- Lower shell of a small robot car: carries four wheel motors and covers the battery. It comes off downward, wheels attached.
- Datum: floor at mid-vehicle; x right, y forward, z up, in mm.
- Above: a flat frame, 76 wide, underside at z 83.3. It rests on this part.
- Upper shell: at each end a 45° lip faces out and down, 71 wide, through y ±74.8, z 43.7, with M2.5 threads at x ±24. Its nose and tail undersides follow |y| + z = 152.3; beside the lips they go no lower than z 64.1.
- Motor clamps: shaft axes at y ±48.8, z 40. Each is 15.3 wide, reaches from x 16.7 out past the side and down to z 33.7, and enters from inside, raised 2.1, with its top then at z 48.75. M2 screws from below at x ±28.5, 10.8 either side of the axis.
- Boards reach x 35.5; cells hang to z 40.5. Tyres begin at x ±43.7.
- Load: 15 N on one wheel, pulling 61 N on its clamp's screws.
- Ground clearance 25 or more; dry use; 2,000 a year.

The shell must hold four motors, yet come away as a cover. One blank of 2 mm 5052 does both: laser cut, then bent on the brake, with no tooling.

The side walls stand 76 mm apart outside. That leaves 0.5 mm beside the boards and 5.7 mm to the tyres. Their top edges reach z 83.3 and bear under the frame, so the screws carry no weight while the car stands. The ends rise at 45° and lie on the upper shell's lips, where four 2.9 mm holes take the M2.5 screws. Ends and walls stay 0.6 mm apart and need no weld.

Each motor has one opening, 15.8 mm wide, that runs through floor, bend and wall. It goes up to z 49, so the clamp can pass through raised and then drop into the floor. The bend is left out there, so it runs in three separate lengths a side. Beside each opening the floor stays flat for the clamp's feet and its two 2.3 mm holes.

The part in CadQuery (millimetres):

```python
"""Tub. Its walls bear under the frame; the four end screws alone hold it, so that it comes off as the cells' cover."""

import math
import cadquery as cq

LENGTH = 182.9
SIDES = (1, -1)
ROOT2, TAN22 = math.sqrt(2), math.tan(math.radians(22.5))
CLEAR = {1.6: 1.8, 2: 2.3, 2.5: 2.9, 3: 3.3, 4: 4.5}  # clearance holes by screw size
TYRE_D = 80
AXLE_Y = 48.8
AXLE_Z = TYRE_D / 2
MOTOR_FACE = 41
GEARBOX_L = 9
CAN_L = 15
MOTOR_W = 12
MOTOR_H = 10
CLAMP_X = 28.5
CLAMP_SPAN = 21.6
CLAMP_WALL = 1.6
CLAMP_PLAY = 0.05
CLAMP_L = GEARBOX_L + CAN_L + 0.3
CLAMP_HALF, CLAMP_TOP = MOTOR_W / 2 + CLAMP_PLAY + CLAMP_WALL, MOTOR_H / 2 + CLAMP_PLAY + CLAMP_WALL
CLAMP_LIFT = 2.1  # it goes through the tub's wall this far above its place, then drops into the floor
BODY_T, BELLY, DECK_TOP, TUB_HALF = 2, 33.7, 87.3, 38
DECK_Z = DECK_TOP - BODY_T
FRAME_Z = DECK_Z - BODY_T
DECK_BREAK = 67.8
NOSE_Y = LENGTH / 2 + 2 * BODY_T * (ROOT2 - 1)  # where slope and lip would meet
NOSE_Z = DECK_TOP - (NOSE_Y - DECK_BREAK)
TUB_BREAK = NOSE_Y - NOSE_Z + BELLY + BODY_T * ROOT2
END_L = 18.5
END_SCREW_X = 24
END_SCREW_AT = 10.5


def both(half):
    """An outline that is symmetric about x = 0, from its right half."""
    return [*half, *[(-x, y) for x, y in reversed(half)]]


SETBACK_45, SETBACK_90 = 2 * BODY_T * TAN22, 2 * BODY_T
TUB_FLAT = TUB_BREAK - SETBACK_45
TUB_END = cq.Plane(
    origin=(0, TUB_FLAT + BODY_T * ROOT2, BELLY + BODY_T * (2 - ROOT2)),
    xDir=(1, 0, 0),
    normal=(0, -1, 1),
)
END_SCREWS = [(s * END_SCREW_X, END_SCREW_AT) for s in SIDES]
CLAMP_SCREWS = [(s * CLAMP_X, e * AXLE_Y + k * CLAMP_SPAN / 2) for e in SIDES for s in SIDES for k in SIDES]

side, wall, foot = TUB_HALF - SETBACK_90, TUB_HALF - BODY_T, BELLY + SETBACK_90
tip, corner, end_half, window = LENGTH / 2, 63, 32, CLAMP_HALF + 0.25  # the motor clamps fill the windows
under_deck = DECK_BREAK + DECK_TOP - BODY_T * ROOT2 - 0.5
nose = [(tip - (51 - foot), foot), (tip, 51), (tip, 63.2), (under_deck - 63.2, 63.2), (under_deck - FRAME_Z, FRAME_Z)]

# floor, with reliefs at the corners between the bends
belly = cq.Workplane("XY", origin=(0, 0, BELLY))
floor = (
    belly.rect(2 * side, 2 * corner)
    .extrude(BODY_T)
    .union(cq.Workplane("XY", origin=(0, 0, BELLY)).rect(2 * end_half, 2 * TUB_FLAT).extrude(BODY_T))
    .edges("|Z exc (<X or >X or <Y or >Y)")
    .fillet(0.9)
    .pushPoints(CLAMP_SCREWS)
    .circle(CLEAR[2] / 2)
    .cutBlind(BODY_T)
)

# side bends, and the windows through floor and bends
side_bend = (
    cq.Workplane("YZ", origin=(side, 0, BELLY + BODY_T / 2))
    .rect(2 * corner, BODY_T)
    .revolve(90, (0, 1.5 * BODY_T), (-1, 1.5 * BODY_T))
)
floor_windows = (
    cq.Workplane("XY", origin=(0, 0, BELLY))
    .rarray(2 * (MOTOR_FACE - 0.25 - CLAMP_L / 2), 2 * AXLE_Y, 2, 2)
    .rect(CLAMP_L, 2 * window)
    .extrude(SETBACK_90)
    .edges("|Z")
    .fillet(0.5)
)
floor = floor.union(side_bend).union(side_bend.mirror("YZ")).cut(floor_windows)

# side walls
wall_windows = (
    cq.Workplane("YZ", origin=(wall, 0, 0))
    .pushPoints([(e * AXLE_Y, AXLE_Z) for e in SIDES])
    .rect(2 * window, 2 * (CLAMP_TOP + CLAMP_LIFT + 0.25))
    .extrude(BODY_T)
    .edges("|X")
    .fillet(0.5)
)
wall_slots = (
    cq.Workplane("YZ", origin=(wall, 0, 0))
    .pushPoints([(e * 86, 52.7) for e in SIDES])
    .rect(3, 6)
    .extrude(BODY_T)
    .edges("|X")
    .fillet(1)
)
side_wall = (
    cq.Workplane("YZ", origin=(wall, 0, 0))
    .polyline([*both(nose[::-1]), (-37, FRAME_Z), (-37, 66), (22, 66), (22, FRAME_Z)])
    .close()
    .extrude(BODY_T)
    .edges("|X")
    .filter(lambda e: not 75 < abs(e.Center().y) < 90)  # the foot's ends and the lip's inner corners stay sharp
    .fillet(1)
    .cut(wall_windows)
    .cut(wall_slots)
)

# sloping ends
end_bend = (
    cq.Workplane("XZ", origin=(0, TUB_FLAT, BELLY + BODY_T / 2))
    .rect(2 * end_half, BODY_T)
    .revolve(45, (0, 1.5 * BODY_T), (1, 1.5 * BODY_T))
)
end = (
    cq.Workplane(TUB_END)
    .polyline(both([(end_half, 0), (end_half, 2), (wall - 0.6, 6), (wall - 0.6, END_L - 5), (wall - 5.6, END_L)]))
    .close()
    .extrude(BODY_T)
    .edges("|(0,-1,1)")
    .filter(lambda e: TUB_END.toLocalCoords(e.Center()).y > 5)
    .fillet(1)
    .pushPoints(END_SCREWS)
    .circle(CLEAR[2.5] / 2)
    .cutBlind(BODY_T)
    .union(end_bend)
)

result = (
    floor.union(side_wall)
    .union(side_wall.mirror("YZ"))
    .union(end)
    .union(end.mirror("XZ"))
)
```
